This is the fixed stub of a folding drone arm, between the centre body and the hinge. Stations are measured from the drone's centre.

- Held in saddles of 40 mm bore, about 10 mm wide, at 100 and 140 mm. An upright M4 bolt passes through it at 100.
- Its outer end is bonded in a socket of 40.1 mm bore, from 293 mm to a shoulder at 327, with an upright M4 cross bolt at 305.
- A 10 mm cable harness runs inside.
- Fingers must reach the motor plug between 55 and 89 mm.
- Worst load: 140 N upward at 814 mm.
- Works outdoors among farm chemicals, and mass costs flying time.

Yearly need: 1,800.

The worst bending is at the outer saddle: 140 N × 0.674 m = 94 N m. A 40 mm tube with a 1 mm wall has a section modulus of 1,165 mm³, so it sees 81 MPa, well under the 275 MPa or so at which 6061-T6 yields. A 1.5 mm wall would add 38 g to each tube for strength that isn't needed.

It is drawn tube, sawn to length, cross-drilled in a jig and anodised against the chemicals. It starts at 90 mm, just clear of the fingers' space at the plug, and ends on the socket's shoulder at 327, which makes 237 mm.

The two cross holes are 4.5 mm for the M4 bolts. Neither lies at the outer saddle, where bending is greatest. The bore of 38 mm leaves the harness room to pass beside the bolts.

CAD program (OpenSCAD, mm):

```openscad
// Inner arm tube. Z runs outward along the arm from the drone's centre, and Y points up.

$fn = 96;

M4_CLEAR = 4.5;
TUBE_WALL = 1;
CLAMP_STATION = 100;
INNER_D = 40;
INNER_START = 90;
FOLD_STATION = 345;
ROOT_SEAT = 18;
ROOT_BOLT = 40;

end = FOLD_STATION - ROOT_SEAT;
holes = [CLAMP_STATION, FOLD_STATION - ROOT_BOLT];
eps = 1;

module tube(diameter, wall, start, end) {
    translate([0, 0, start])
        linear_extrude(end - start)
            difference() {
                circle(d = diameter);
                circle(d = diameter - 2 * wall);
            }
}

// A hole square through the Z axis at that height.
module across(z, d, length) {
    translate([0, 0, z])
        rotate([90, 0, 0])
            cylinder(d = d, h = length, center = true);
}

difference() {
    tube(INNER_D, TUBE_WALL, INNER_START, end);
    for (station = holes)
        across(station, M4_CLEAR, INNER_D + 2 * eps);
}
```
